Three of these pieces hold the end plate of a small spring-applied brake at a set distance from its magnet yoke, and so decide the air gap across which the coil must pull. Between yoke face and plate lie an armature of 2.4 mm, a friction disc of 1.6 mm and a gap of 0.1 mm that may vary by 0.035 mm, of which armature and disc already use 0.03 mm. At each place the yoke has a hole 2.5 mm wide and 1 mm deep with an M1.6 thread below it, and the plate has a 1.8 mm hole; the armature slides along the piece in a 3.4 mm notch and pushes on it sideways with up to 16 N, the springs push the plate away with 57 N in all, and 150,000 pieces are needed a year.

Length is what matters: 1.6 + 2.4 + 0.1 = 4.1 mm, with only 0.005 mm of error left over. The spacer is turned and parted from free-cutting bar, then ground to length from its shoulder, because turning alone wouldn't hold that reliably.

- **Body:** 3.2 mm across, which leaves the armature 0.1 mm of play all round in its notch.
- **Pilot:** 2.46 mm across and 0.8 mm long, it centres the spacer in the yoke, so the side push doesn't rest on the screw alone. It ends 0.2 mm above the hole's floor, so it never bottoms before the shoulder seats. Its root has an undercut against the shoulder, 0.2 mm wide and 0.1 mm deep: in a plain corner, a tool tip of 0.1 mm radius leaves a fillet that rides on the edge of the yoke's hole, only 0.02 mm away, and lifts the spacer by 0.04 mm, where 0.005 mm is allowed. The undercut leaves 0.28 mm of wall round the bore, and between it and the tip's chamfer 0.4 mm of the pilot at full width to take the side push.
- **Bore:** 1.7 mm passes an M1.6 screw, which clamps plate and spacer to the yoke and takes the springs' push.
- **Tip:** a 0.2 mm chamfer leads the pilot in.

The model, in build123d:

```python
"""Brake spacer."""

from build123d import *

SLIP = 0.04
M16 = 1.6
BRAKE_GAP = 0.1
ARMATURE_T = 2.4
DISC_T = 1.6
SPACER_D, SPACER_L, SPACER_PILOT_L = 3.2, DISC_T + ARMATURE_T + BRAKE_GAP, 0.8
SPRING_POCKET_D = 2.5
UNDERCUT_W, UNDERCUT = 0.2, 0.1  # at the pilot's root, so that the tool tip's fillet stays clear of the hole's edge


def half_section(*points):
    """A closed profile of (radius, z) points, to be revolved about z."""
    with BuildSketch(Plane.XZ) as section:
        Polygon(*points, align=None)
    return section.sketch


SPACER_PILOT_D, SPACER_BORE = SPRING_POCKET_D - SLIP, M16 + 0.1

bore, pilot, end = SPACER_BORE / 2, SPACER_PILOT_D / 2, SPACER_L + SPACER_PILOT_L
with BuildPart() as spacer:
    revolve(half_section((bore, 0), (SPACER_D / 2, 0), (SPACER_D / 2, SPACER_L), (pilot - UNDERCUT, SPACER_L), (pilot - UNDERCUT, SPACER_L + UNDERCUT_W),
                         (pilot, SPACER_L + UNDERCUT_W), (pilot, end - 0.2), (pilot - 0.2, end), (bore, end)), Axis.Z)

result = spacer.part
```
